Please draw one post that does two jobs in the drone's nose. Four of them hold the battery clamp at its height, and four carry the avionics deck on rubber dampers.

The distance from lower seat to upper seat is 96 mm in both cases. From below, an M4 screw comes through the floor and reaches up to 8 mm into the post. At the top it's either an M4 screw or a damper's M4 stud, which reaches 10 mm. A foam tube with a 9.3 mm bore slides over the battery posts. In a 3.8 g side load the batteries lean on two posts with 190 N each, spread over the length. The fitter has to hold the post with a spanner. Dry bay; 320 a year.

A spanner grip, a 9.3 mm bore to pass and a thread in each end point to hexagon bar. With 8 mm across flats it is 9.24 mm over the corners, so the foam tube just slides on.

The battery clamp stands on these posts alone, so it can sway with them and doesn't hold their tops. Treated as a beam held only at its foot, the post sees 190 × 96 / 2 = 9,120 N mm. Over a section modulus of about 51 mm³ at the tapped end that is 179 MPa, and 6061 aluminium bears 240.

The post bears it, but the floor under it doesn't. On a foot 8 mm wide that moment pulls at the lower screw with 9,120 / 4 = 2,280 N. Under the screw's 7.6 mm head, in a 4.5 mm hole, that is about 77 MPa, and the floor's plywood bears about 10. So the battery clamp must be made wider, to fit closely between stops glued under the sills on both sides of the bay. With its top held too, the post sees only 190 × 96 / 8 = 2,280 N mm at mid-length, or 43 MPa, and its foot needn't resist bending.

It is sawn to 96 mm and tapped M4, 14 mm deep, at both ends. The longest stud needs 10 mm, so the rest is room for the tap's lead. Both ends are the same, so it can't be fitted upside down. Tumbling takes off the saw burrs, which would otherwise cut the foam.

CAD program (build123d, mm):

```python
"""Deck post."""

from build123d import *

POST_TAP = 14
PACK = (61, 206, 91)
PACK_GAP = 5
POST_H = PACK[2] + PACK_GAP
POST_AF = 8
HANGING = (Align.CENTER, Align.CENTER, Align.MAX)
CUT = Mode.SUBTRACT


def spot(at, axis=(0, 0, 1), x=None):
    """The place whose z points along axis."""
    return Location(Plane(origin=at, z_dir=axis, x_dir=x))


def bore(d, depth, *places):
    """Holes that start at each place and run against its z."""
    with Locations(*places):
        Cylinder(d / 2, depth, align=HANGING, mode=CUT)


with BuildPart() as post:
    with BuildSketch():
        RegularPolygon(POST_AF / 2, 6, major_radius=False)
    extrude(amount=POST_H)
    bore(4, POST_TAP, spot((0, 0, POST_H)), spot((0, 0, 0), (0, 0, -1)))

result = post.part
```
